This is the base of an optical encoder: it carries the encoder's shaft and the detector that reads a glass disc across a 0.15 mm gap. Zero is the face under the detector's board. In front, an aluminium bracket has a 47 mm bore, 4 mm deep, and three M2.5 screws at radius 20.6, at 90, 205 and 335 degrees. The shaft runs in two 6 x 13 x 5 bearings, and a coupling on it ends 13.5 mm ahead of zero, beyond a 0.7 mm circlip. The detector's board sits on 2.5 mm dowels at (±9.3, -11) with M2 screws at (±9.3, -18.6); nine solder tails along y = -20.8, over 10.2 mm, stick out 0.6 mm beneath it. A cover ring has M2 screws at radius 20.6, at 0 and 180 degrees, and 1.35 mm pegs at radius 17.05, at 60 and 120. It runs at about 90 C. We build 20,000 a year.

The gap of 0.15 mm is the hard part, so both bearing seats and the detector's face belong to one stiff piece. I die-cast it in A380 and turn both seats in one chucking. Being aluminium like the bracket, it keeps its fit there when hot.

A plate 4 mm thick and 46.97 mm across fills the bracket's bore. From it a hub, 18 mm across, reaches 11.5 mm forward, which leaves 2 mm to the coupling, enough for the circlip. The seats are 13.02 mm, so the bearings can be bonded in, with a shoulder 1.5 mm wide between them. That puts the bearing centres 6.5 mm apart, as far as the length allows.

The three clearance holes repeat the uneven angles, so the encoder fits one way only. The dowel holes are 2.48 mm, for a press fit. A pocket 1.5 mm deep keeps the solder tails 0.9 mm off the metal, and its sides slope 10 degrees so that it can be cast.

The model, in CadQuery:

```python
"""Encoder housing. z = 0 is its rear face, which carries the detector."""

import math
import cadquery as cq

M25_CLEAR = 2.9
LEAD_IN = 0.4
POCKET_DRAFT = 10
SPIGOT_PLAY = 0.03
ENCODER_BEARING = (6, 13, 5)
SLIDE_PLAY = 0.02
HOUSING_D = 47
HOUSING_T = 4
HOUSING_HUB_D = 18
HOUSING_L = 11.5
HOUSING_SHOULDER_D = 11.3
ENCODER_SCREW_R, HOLDER_SCREWS, HOLDER_PEGS = 20.6, (0, 180), (60, 120)
HOUSING_SCREWS = (90, 205, 335)  # uneven, so the encoder goes on one way only
HOLDER_ID = 32.6
HOLDER_WALL = 1.5
PEG_HOLE = 1.6
DETECTOR_SCREWS = ((-9.3, -18.6), (9.3, -18.6))
DOWEL_D = 2.5
DOWEL_PRESS = 0.02
DOWELS = ((-9.3, -11), (9.3, -11))
HEADER_Y = -20.8
HEADER_POCKET = (13, 3, 1.5)


def polar(radius, degrees):
    return radius * math.cos(math.radians(degrees)), radius * math.sin(math.radians(degrees))


def half_section(*corners):
    """What is revolved about z, from its corners as (diameter, z)."""
    return cq.Workplane("XZ").polyline([(d / 2, z) for d, z in corners]).close()


def header_pocket():
    return (
        cq.Workplane("XY", origin=(0, HEADER_Y, -HEADER_POCKET[2]))
        .slot2D(HEADER_POCKET[0], HEADER_POCKET[1] - 0.6)
        .extrude(HEADER_POCKET[2], taper=-POCKET_DRAFT)
    )


rim, bore, width = HOUSING_D - SPIGOT_PLAY, ENCODER_BEARING[1] + SLIDE_PLAY, ENCODER_BEARING[2]
housing = (
    half_section((bore + 2 * LEAD_IN, 0), (rim, 0), (rim, LEAD_IN - HOUSING_T), (rim - 2 * LEAD_IN, -HOUSING_T), (HOUSING_HUB_D + 2, -HOUSING_T),
                 (HOUSING_HUB_D, -HOUSING_T - 1), (HOUSING_HUB_D, -HOUSING_L), (bore + 2 * LEAD_IN, -HOUSING_L), (bore, LEAD_IN - HOUSING_L),
                 (bore, width - HOUSING_L), (HOUSING_SHOULDER_D, width - HOUSING_L), (HOUSING_SHOULDER_D, -width), (bore, -width),
                 (bore, -LEAD_IN))
    .revolve(360, (0, 0, 0), (0, 1, 0))
    .cut(header_pocket())
    .copyWorkplane(cq.Workplane("XY"))
    .pushPoints([polar(ENCODER_SCREW_R, a) for a in HOUSING_SCREWS])
    .hole(M25_CLEAR)
    .pushPoints([*[polar(ENCODER_SCREW_R, a) for a in HOLDER_SCREWS], *DETECTOR_SCREWS])
    .hole(2)
    .pushPoints([polar((HOLDER_ID + HOLDER_WALL) / 2, a) for a in HOLDER_PEGS])
    .hole(PEG_HOLE)
    .pushPoints(DOWELS)
    .hole(DOWEL_D - DOWEL_PRESS)
)

result = housing
```
